Front of a fan-cooled 48 V module, 50,000 a year, flame class V-0, 45 °C air. It passes 10 l/s and stops a 12 mm finger. Datum: x from centre, y back from the face, z up from the lower edge.
- Shelf: 86 pitch, opening 133.35 high.
- Steel case, 83 × 125 × 1 sheet, centre z 67, starts at y 15. From its roof a tongue 11 wide, centre x −27, top z 128.5, runs forward to y 6. M3 screws: sides at y 20, z 12.5; tongue at x −27, y 10.5.
- Fan: 80 square, front at y 16.5, centre z 86, holes 71.5 apart.
- Snap-in cap, 22 diameter, z 86.5.
- Lens 46.9 × 5.5, z 38.4; lamp board at y 8, screws x ±29.
- Handle 77.2 wide, top z 26.6, legs 54.6 apart; 2.5 pins at y 4, z 3.8. It stops at 70° and is pulled with 100 N.
- Catch body 8 × 6.6 at x −26.8, z 23.5.
- Pawl 2.5 thick, x 30.25; 2.5 pin at y 42, z 10; spring hook near y 17, z 26.

So many neighbours meet here that one moulding should locate them all. PC-ABS V0 is tough enough for pressed pins and snaps. Most walls are 2 mm with 1° of draft, but the cheeks beside the handle are 3.4 mm; inside corners have a 1 mm radius. Side cores make the holes for the pins and case screws.

The grille has 11 upright slats, 2 mm wide at 6.1 mm pitch. The 4.1 mm gaps stop the finger and leave about 32 cm² open. A ring on two tapered spokes ties the slats together and seats the cap. Four bosses carry the fan, and a baffle under it keeps its air from coming back that way. Over the fan a gap of 2.5 mm to the case's roof stays open, about 2 cm², and lets some air back; a strip of V-0 foam, 3 mm thick, must close it, stuck under the roof above the fan's front edge.

The handle lies in a 9.5 mm deep recess round a central sill. Each pin is held on both sides of a handle leg, in the cheek and the sill. Two ledges stop the handle's swing.

Two lugs, 3 mm apart at the floor, guide the pawl with 0.25 mm a side there; their 0.6° of draft widens this to 0.57 mm at the pin. A roof between them limits its travel. Tabs with threaded inserts take the side screws.

CAD program (CadQuery, mm):

```python
"""Bezel."""

from math import radians, tan
import cadquery as cq

DRAFT, RIB_DRAFT, WALL, PLAY = 1, 0.6, 2, 0.25
SIDES = (-1, 1)
SHEET = 1
CASE_W = 83
CASE_H = 125
CASE_Z = 67
CASE_TOP = CASE_Z + CASE_H / 2
CASE_IN = CASE_W / 2 - SHEET
SEAM_X = -27
TOP_SCREW_Y = 10.5
SIDE_SCREW_Y, SIDE_SCREW_Z = 20, 12.5
M3_CLEAR = 3.5
SINK_D = 6
SINK_CONE = 120
BEZEL_W, BEZEL_H, BEZEL_D, BEZEL_R = 85.3, 132, 15, 1.6  # fits a 3U opening
CHEEK_Y, SKIN_Y, PANEL_W = 0.5, 2.3, 78
BAND_TOP, BAND_Y, GROOVE = 41.3, -0.2, 1
GRILLE_W, GRILLE_H, GRILLE_Z, GRILLE_D, GRILLE_R, GRILLE_FLARE = 70, 80.5, 86.5, 5.5, 3.5, 1.8
SLATS, SLAT_PITCH, SLAT_W, SLAT_Y = 11, 6.1, 2, 0.2
RING_D, RING_Y, DISH_D, SPOKE_L, SPOKE_ROOT, SPOKE_TIP, SPOKE_BLEND = 30.6, -0.8, 25.5, 36.3, 6.4, 2.3, 7
RECESS_H, RECESS_D = 29, 9.5
FLOOR_BACK, INSIDE_R = RECESS_D + WALL, WALL / 2  # the radius of inside corners
SILL_W, SILL_H, SILL_FACE, SILL_SLOPE = 53.4, 15.5, 9.5, 3.5
DIMPLE_Z = 23.5
TAB_W = 4.6
TAB_H = 9
TAB_END = 25
INSERT_D = 4
CAP_D = 22
CAP_SEAT_Y = 0.9
CAP_BORE = CAP_D + 0.3
LEDGE_T = 1.5
LENS_W = 47.2
LENS_H = 5.8
LENS_Z = 38.4
LAMP_Y = 8
LAMP_SCREW_X = 29
PIVOT_Y = 4
PIVOT_Z = 3.8
PIN_D = 2.5
PIN_L = 20
PIN_BORE = 2.45
KNUCKLE_R = PIVOT_Y - CHEEK_Y
LEG_X = 27.3
PEG_X = -26.8
HEEL_X = 30.25
HEEL_T = 2.5
TOE_UP = KNUCKLE_R + PLAY
LEDGE_Y = 5.6
LEDGE_H = 2.5
CATCH_Z = 23.5
CATCH_BODY = (8, 6.6)
PAWL_Y = 42
PAWL_Z = 10
PAWL_R = 4
PAWL_PIN_L = 14
LUG_T = 2.4
LUG_RIB = 1.4
SLOT_W = HEEL_T + 2 * PLAY
ROOF_Z = 20
ARM_FRONT = -2.5
PAWL_PIN_X = HEEL_X - SLOT_W / 2 - LUG_T  # the pin lies between the inner lug's rib and the case's side
SPRING_Y = 17
SPRING_UP = 16
SPRING_D = 6.5
EYE_Y = SPRING_Y - 0.4
EYE_D = 1.6
FAN_P = 71.5
FAN_Y, FAN_Z, BOSS_D, BOSS_FRONT, BOSS_PILOT, BAFFLE_Z, BAFFLE_T = 16.5, 86, 7.4, 6.8, 2.8, 45.3, 1.8
FAN_SCREWS = [(a * FAN_P / 2, FAN_Z + b * FAN_P / 2) for a in SIDES for b in SIDES]


def facing(y, x=0, z=0, way=-1):
    """An upright sketch plane at depth y that looks to the front (way -1) or to the rear."""
    return cq.Plane((x, y, z), (-way, 0, 0), (0, way, 0))


def drafted(section, plane, depth, taper):
    """A section on a plane, raised by depth with drafted walls."""
    section.reset()
    if taper == 0:
        return cq.Workplane(plane).placeSketch(section).extrude(depth)
    foot = section.wires().val()
    tip = foot.offset2D(-depth * tan(radians(taper)), "intersection")[0]
    solid = cq.Solid.makeLoft([foot, tip.moved(cq.Location((0, 0, depth)))])
    return cq.Workplane(obj=solid.moved(cq.Location(plane)))


def block(x, z, w, h, y0, y1, r=0, taper=DRAFT):
    """A moulded block or pocket that narrows from y0 to y1."""
    section = cq.Sketch().rect(w, h)
    if r:
        section = section.vertices().fillet(r)
    return drafted(section, facing(y0, x, z, 1 if y1 > y0 else -1), abs(y1 - y0), taper)


def post(x, z, d, y0, y1, taper=RIB_DRAFT):
    """A moulded boss or hole that narrows from y0 to y1."""
    depth = abs(y1 - y0)
    tip_r = d / 2 - depth * tan(radians(taper))
    cone = cq.Solid.makeCone(d / 2, tip_r, depth, cq.Vector(x, y0, z), cq.Vector(0, y1 - y0, 0))
    return cq.Workplane(obj=cone)


def bore(x, y, z, d, length):
    """A round hole along x."""
    return cq.Workplane("YZ", origin=(x, y, z)).circle(d / 2).extrude(length)


floor_z = RECESS_H + WALL
room = (
    block(0, BEZEL_H / 2, BEZEL_W - 2 * WALL, BEZEL_H - 2 * WALL, BEZEL_D, SKIN_Y)
    .cut(block(0, 0, 2 * BEZEL_W, 2 * floor_z, SKIN_Y, FLOOR_BACK))
    .cut(block(0, BAFFLE_Z, BEZEL_W, BAFFLE_T, SKIN_Y, BEZEL_D, taper=RIB_DRAFT))  # keeps the fan's air from coming back under it
)
room = room.edges(cq.selectors.NearestToPointSelector((0, FLOOR_BACK, floor_z))).fillet(WALL)
room = (
    room.edges()
    .filter(
        lambda e: e.Center().y < BEZEL_D - 0.1
        and not (e.Length() > PANEL_W and RECESS_D - 1 < e.Center().y and e.Center().z > RECESS_H - 1)
    )
    .fillet(INSIDE_R)
)
room = room.cut(block(0, GRILLE_Z, GRILLE_W + 2 * WALL, GRILLE_H + 2 * WALL, SKIN_Y, GRILLE_D, r=GRILLE_R + WALL))

slope = [(0, SILL_FACE - 4.8), (SILL_SLOPE + 2.8, SILL_H), (0, SILL_H)]
sill_room = (
    block(0, SILL_H / 2, SILL_W - 2 * WALL, SILL_H - 2 * WALL, FLOOR_BACK + 1, CHEEK_Y + WALL + 1)
    .cut(cq.Workplane("YZ").polyline(slope).close().extrude(SILL_W / 2, both=True))
    .edges("not >Y")
    .fillet(INSIDE_R)
)

# for the handle, round the sill
x0, x1 = SILL_W / 2, PANEL_W / 2 + 0.1
arch = [(-x1, -2), (-x0, -2), (-x0, SILL_H), (x0, SILL_H), (x0, -2), (x1, -2), (x1, RECESS_H), (-x1, RECESS_H)]
recess = (
    drafted(cq.Sketch().face(cq.Wire.makePolygon(arch, close=True)), facing(0, way=1), RECESS_D, DRAFT)
    .edges(">Y")
    .fillet(INSIDE_R)
)

spokes = [
    (SPOKE_L, SPOKE_TIP / 2),
    (0, SPOKE_ROOT / 2),
    (-SPOKE_L, SPOKE_TIP / 2),
    (-SPOKE_L, -SPOKE_TIP / 2),
    (0, -SPOKE_ROOT / 2),
    (SPOKE_L, -SPOKE_TIP / 2),
]
star = (
    cq.Sketch()
    .circle(RING_D / 2)
    .face(cq.Wire.makePolygon(spokes, close=True))
    .clean()
    .vertices(cq.selectors.BoxSelector((-RING_D / 2, -SPOKE_ROOT, -1), (RING_D / 2, SPOKE_ROOT, 1)))
    .fillet(SPOKE_BLEND)
)
hub = drafted(star, facing(GRILLE_D, 0, GRILLE_Z), GRILLE_D - RING_Y, DRAFT).edges("<Y").fillet(0.4)

bezel = block(0, BEZEL_H / 2, BEZEL_W, BEZEL_H, BEZEL_D, CHEEK_Y, r=BEZEL_R).edges("<Y").fillet(0.8)
# the lower edge is rounded about the handle's pin
corner = (
    cq.Sketch()
    .rect(2 * PIVOT_Y, 2 * PIVOT_Z)
    .push([(PIVOT_Y, PIVOT_Z)])
    .circle(KNUCKLE_R + 0.05, mode="s")
    .reset()
)
bezel = bezel.cut(cq.Workplane("YZ").placeSketch(corner).extrude(BEZEL_W, both=True))
panel = (BAND_TOP + GROOVE, BEZEL_H - 0.5)
bezel = bezel.union(block(0, sum(panel) / 2, PANEL_W, panel[1] - panel[0], 1, 0, taper=0))
bezel = bezel.union(block(0, (RECESS_H + BAND_TOP) / 2, PANEL_W, BAND_TOP - RECESS_H, 1, BAND_Y, taper=0))
for hollow in (room, sill_room, recess):
    bezel = bezel.cut(hollow)
sill_slope = [(CHEEK_Y, SILL_FACE), (CHEEK_Y + SILL_SLOPE, SILL_H + 0.5), (CHEEK_Y, SILL_H + 0.5)]
bezel = bezel.cut(cq.Workplane("YZ").polyline(sill_slope).close().extrude(LEG_X, both=True))
bezel = bezel.cut(post(0, DIMPLE_Z, 2.6, RECESS_D, RECESS_D + 0.4, 20))
bezel = bezel.union(post(0, DIMPLE_Z, 1.2, RECESS_D + 0.4, RECESS_D))

# the fan's bosses, and the baffle's lip
for x, z in FAN_SCREWS:
    bezel = bezel.union(post(x, z, BOSS_D, SKIN_Y, FAN_Y))
bezel = bezel.union(block(0, BAFFLE_Z, 2 * (CASE_IN - PLAY), BAFFLE_T - 0.3, BEZEL_D, FAN_Y - 0.2, taper=RIB_DRAFT))
for side in SIDES:
    bezel = bezel.union(block(side * FAN_P / 2, BAFFLE_Z + BAFFLE_T, 4, 3, SKIN_Y, BEZEL_D, taper=RIB_DRAFT))

# grille
bezel = bezel.cut(block(0, GRILLE_Z, GRILLE_W, GRILLE_H, 0, BOSS_FRONT, r=GRILLE_R))
bezel = bezel.edges(
    cq.selectors.BoxSelector(
        (-GRILLE_W / 2 - 1, -0.01, GRILLE_Z - GRILLE_H / 2 - 1),
        (GRILLE_W / 2 + 1, 0.01, GRILLE_Z + GRILLE_H / 2 + 1),
    )
).fillet(GRILLE_FLARE)
slat_points = [
    (-SLAT_W / 2, GRILLE_D),
    (-SLAT_W / 2 + 0.15, SLAT_Y),
    (SLAT_W / 2 - 0.15, SLAT_Y),
    (SLAT_W / 2, GRILLE_D),
]
slat = cq.Sketch().face(cq.Wire.makePolygon(slat_points, close=True)).vertices("<Y").fillet(0.7).reset()
bezel = bezel.union(
    cq.Workplane("XY", origin=(0, 0, GRILLE_Z))
    .rarray(SLAT_PITCH, 1, SLATS, 1)
    .placeSketch(slat)
    .extrude(GRILLE_H / 2 + GRILLE_FLARE - 0.3, both=True)
)
bezel = bezel.union(hub)
bezel = bezel.cut(post(0, GRILLE_Z, DISH_D, RING_Y, RING_Y + 1.2, 54))
bezel = bezel.cut(cq.Workplane(facing(RING_Y, 0, GRILLE_Z, 1)).circle(CAP_BORE / 2).extrude(GRILLE_D - RING_Y))
# the cap's seat, open at its legs
seat = (
    cq.Sketch()
    .circle(CAP_BORE / 2)
    .circle(CAP_BORE / 2 - LEDGE_T, mode="s")
    .rect(7, RING_D, mode="s")
)
bezel = bezel.union(
    cq.Workplane(facing(CAP_SEAT_Y + LEDGE_T, 0, GRILLE_Z)).placeSketch(seat).extrude(LEDGE_T)
)
bezel = bezel.cut(block(0, LENS_Z, LENS_W, LENS_H, BAND_Y, SKIN_Y, taper=0))
bezel = bezel.cut(block(PEG_X, CATCH_Z, CATCH_BODY[0] + 0.2, CATCH_BODY[1] + 0.2, RECESS_D, FLOOR_BACK, taper=0))
for x, z in FAN_SCREWS:
    bezel = bezel.cut(post(x, z, BOSS_PILOT, FAN_Y, BOSS_FRONT + 1))

# a channel for the pawl, whose roof stops it both ways, and the eye of its spring
low, high = PAWL_Z - PAWL_R, ROOF_Z + WALL
for side in SIDES:
    bezel = bezel.union(
        block(HEEL_X + side * (SLOT_W + LUG_T) / 2, (low + high) / 2, LUG_T, high - low, FLOOR_BACK, PAWL_Y + PAWL_R, taper=RIB_DRAFT)
    )
bezel = bezel.union(block(HEEL_X, ROOF_Z + WALL / 2, SLOT_W + LUG_T, WALL, FLOOR_BACK, PAWL_Y + ARM_FRONT, taper=RIB_DRAFT))
bezel = bezel.union(block(PAWL_PIN_X, PAWL_Z, 2 * LUG_RIB, 3.6, FLOOR_BACK, PAWL_Y + PIN_D, taper=RIB_DRAFT))
bezel = bezel.union(block(HEEL_X, PAWL_Z + SPRING_UP, 1.6, 4.4, FLOOR_BACK, SPRING_Y + 2, r=0.5))
bezel = bezel.cut(bore(HEEL_X - SPRING_D / 2, EYE_Y, PAWL_Z + SPRING_UP, EYE_D, SPRING_D))
bezel = bezel.cut(bore(PAWL_PIN_X, PAWL_Y, PAWL_Z, PIN_BORE, PAWL_PIN_L))
for side in SIDES:
    bezel = bezel.cut(block(side * (RING_D / 2 + 0.3), GRILLE_Z, 5, 2.6, GRILLE_D, RING_Y + WALL, r=1.2))
    bezel = bezel.union(post(side * LAMP_SCREW_X, LENS_Z, 4.8, SKIN_Y, LAMP_Y))
    bezel = bezel.cut(post(side * LAMP_SCREW_X, LENS_Z, 1.8, LAMP_Y, SKIN_Y + 0.2))
    bezel = bezel.union(
        block(side * (x0 + x1) / 2, PIVOT_Z + TOE_UP + LEDGE_H / 2, x1 - x0 + 1, LEDGE_H, RECESS_D, LEDGE_Y, taper=RIB_DRAFT)
    )
    bezel = bezel.union(block(side * (CASE_IN - TAB_W / 2), SIDE_SCREW_Z, TAB_W, TAB_H, FLOOR_BACK, TAB_END, taper=RIB_DRAFT))
    bezel = bezel.union(block(side * CASE_IN, SIDE_SCREW_Z, 2, TAB_H, FLOOR_BACK, BEZEL_D, taper=RIB_DRAFT))
    bezel = bezel.cut(bore(side * CASE_IN, SIDE_SCREW_Y, SIDE_SCREW_Z, INSERT_D, -side * TAB_W))
    bezel = bezel.cut(bore(side * BEZEL_W / 2, PIVOT_Y, PIVOT_Z, PIN_BORE, -side * (PIN_L + 1)))
for y0, y1, taper in ((RECESS_D, LEDGE_Y, -RIB_DRAFT), (RECESS_D, FLOOR_BACK, 0)):  # slot for heel and pawl
    bezel = bezel.cut(block(HEEL_X, (WALL + ROOF_Z) / 2, SLOT_W, ROOF_Z - WALL, y0, y1, taper=taper))
bezel = bezel.union(block(SEAM_X, CASE_TOP, 9, 2 * SHEET, GRILLE_D, BEZEL_D, taper=RIB_DRAFT))  # pad on the case's tongue
bezel = bezel.union(block(SEAM_X, CASE_TOP, 9, 2 * SHEET, SKIN_Y, GRILLE_D, taper=0))

# countersunk top screw
sink_depth = (SINK_D - M3_CLEAR) / 2 / tan(radians(SINK_CONE / 2))
top_screw = (
    cq.Workplane("XZ", origin=(SEAM_X, TOP_SCREW_Y, BEZEL_H - 0.05))
    .polyline([
        (0, 1),
        (SINK_D / 2, 1),
        (SINK_D / 2, 0),
        (M3_CLEAR / 2, -sink_depth),
        (M3_CLEAR / 2, -4.1),
        (0, -4.1),
    ])
    .close()
    .revolve(360, (0, 0, 0), (0, 1, 0))
)
bezel = bezel.cut(top_screw)

result = bezel
```
